The tail closes the back of a quadcopter's body between its two rear arms and lets cooling air out. Measured from the craft's centre, with x forward and heights from the upper plate's top, the body is two 1.5 mm plates with 28.5 mm between them. Their rear edge is at x = -89 and 45 mm wide, and continues on each side along a 45° edge 79 mm from the centre. The arms leave square to those edges and are 27 mm wide. Screws of 3 mm come through both plates at (-83.5, ±22), and a power socket reaches back to x = -85.3 on the centreline. A whip antenna stands at x = -97.5 in a grommet for a 3 mm hole, its cable coming from inside. Loads are handling only, in sun and showers. We build 3,000 a year.

The tail is a cover that lives in sunlight, so I mould it in ASA with a 1.6 mm wall. The wall follows the plates' edges with 0.2 mm play at the upper plate, which its draft widens to 0.6 mm at the lower one, and stops 0.4 mm short of each arm's flank.

Two pillars, 6.6 mm across and 28.5 mm high, stand between the plates at the screw positions and keep them apart. Each has a cored hole from both ends for thread-forming screws, and a 2.2 mm rib to the wall.

The antenna needs room behind the plates. The wall bulges out there under a small roof with the 3 mm hole. The bulge is open below, so it is also the air outlet.

Wall and pillars are drafted by 0.7° to pull vertically. The wall's ends would otherwise make the mould halves rub along their pull, so each end is a low ridge that slants by about 3°, and the halves close on that slope.

The model, in CadQuery:

```python
"""Tail."""

import math
import cadquery as cq

DRAFT = 0.7
SLOPE = math.tan(math.radians(DRAFT))
PLAY = 0.2  # between a moulding and its neighbour
PILOT = 2.5  # for 3 mm thread-forming screws
ARM_ANGLES = {"front right": -45, "front left": 45, "rear left": 135, "rear right": 225}
PLATE_T, ROOM = 1.5, 28.5
CEILING = -PLATE_T
FLOOR = CEILING - ROOM
BELLY = FLOOR - PLATE_T
PLATE_HALF, PLATE_CORNER, PLATE_FRONT, PLATE_REAR = 65, 79, 66, -89
DIAGONAL = PLATE_CORNER * math.sqrt(2)
ROOT_HALF = 13.5
BOSS_CORE = 12.5
WALL = 1.6
TAIL_TIP, TAIL_BUMP, TAIL_SCREW, TAIL_BOSS = (-100.3, 3.2), 11, (-83.5, 22), 6.6
TAIL_LAND, TAIL_BEVEL = 0.1, 14  # each end of its wall is a low ridge that slants from this far inside one face to the other
WHIP_X = -97.5
GROMMET_HOLE = 3


def polar(radius, angle, side=0.0):
    c, s = math.cos(math.radians(angle)), math.sin(math.radians(angle))
    return radius * c - side * s, radius * s + side * c


def both_sides(half):
    """A half outline with y > 0, closed by its mirror image."""
    return [*half, *[(x, -y) for x, y in reversed(half)]]


def pair(x, y):
    return [(x, y), (x, -y)]


def behind(x):
    """A block that holds all of the tail to the rear of x."""
    return cq.Workplane("YZ", origin=(x, 0, 0)).rect(300, 300).extrude(-100)


PLATE = [(PLATE_FRONT, DIAGONAL - PLATE_FRONT), (DIAGONAL - PLATE_HALF, PLATE_HALF), (PLATE_HALF - DIAGONAL, PLATE_HALF), (PLATE_REAR, DIAGONAL + PLATE_REAR)]


def tail_body(out, low, high):
    """The plates' rear edge with the antenna's bump, set out by so much at the deck and widening downward."""
    outline = both_sides([(-10, DIAGONAL - 10), PLATE[-1], (PLATE_REAR, TAIL_BUMP), TAIL_TIP])
    edge = cq.Wire.makePolygon([cq.Vector(x, y, 0) for x, y in outline], close=True)
    plan = cq.Sketch().face(edge.offset2D(out - low * SLOPE, "intersection")[0]).vertices().fillet(out + 1.5)
    return cq.Workplane("XY", origin=(0, 0, low)).placeSketch(plan).extrude(high - low, taper=DRAFT)


def tail_ridge(z):
    """How far from the frame's centre, along a rear arm, the ridge on the wall's end lies at height z."""
    top, bottom = PLATE_CORNER + PLAY + TAIL_LAND, PLATE_CORNER + PLAY + WALL - TAIL_LAND - BELLY * SLOPE
    return top + (bottom - top) * z / BELLY


def tail_ends():
    """All that lies beyond the wall's ends, beside the rear arms."""
    gap, bevel = ROOT_HALF + 2 * PLAY, math.tan(math.radians(TAIL_BEVEL))
    outline = [(-4, gap + 4 * bevel), (0, gap), (4, gap + 4 * bevel), (4, -80), (-4, -80)]
    ends = []
    for way in (1, -1):
        wires = [
            cq.Wire.makePolygon(
                [cq.Vector(*polar(tail_ridge(z) + out, way * ARM_ANGLES["rear left"], way * side), z) for out, side in outline],
                close=True,
            )
            for z in (BELLY - 1, 1)
        ]
        ends.append(cq.Solid.makeLoft(wires, True))
    return ends


def make_tail():
    tail = tail_body(PLAY + WALL, BELLY, 0).cut(tail_body(PLAY, BELLY - 1, 1))

    # Roof of the bump, which is open below to let the cooling air out
    roof = tail_body(PLAY + WALL / 2, -WALL, 0)
    tail = tail.union(roof.intersect(behind(PLATE_REAR - PLAY)))
    tail = tail.intersect(behind(-PLATE_CORNER / math.sqrt(2)))
    for end in tail_ends():
        tail = tail.cut(cq.Workplane(obj=end))

    # Two pillars between the plates, each tied to the wall
    for x, y in pair(*TAIL_SCREW):
        plane = cq.Plane(origin=(x, y, CEILING), xDir=(-1, math.copysign(1, y), 0), normal=(0, 0, -1))
        pillar = cq.Workplane(plane).circle(TAIL_BOSS / 2).extrude(ROOM, taper=DRAFT)
        tie = cq.Workplane(plane).moveTo(5.8 / 2, 0).rect(5.8, 2.2).extrude(ROOM, taper=DRAFT)
        tail = tail.union(pillar.union(tie))
    for z, way in ((CEILING, 1), (FLOOR, -1)):
        for x, y in pair(*TAIL_SCREW):
            core = cq.Solid.makeCone(PILOT / 2, PILOT / 2 - 0.12, BOSS_CORE, cq.Vector(x, y, z), cq.Vector(0, 0, -way))
            tail = tail.cut(cq.Workplane(obj=core))

    return tail.cut(cq.Workplane("XY", origin=(WHIP_X, 0, 0)).circle(GROMMET_HOLE / 2).extrude(-WALL))


result = make_tail()
```
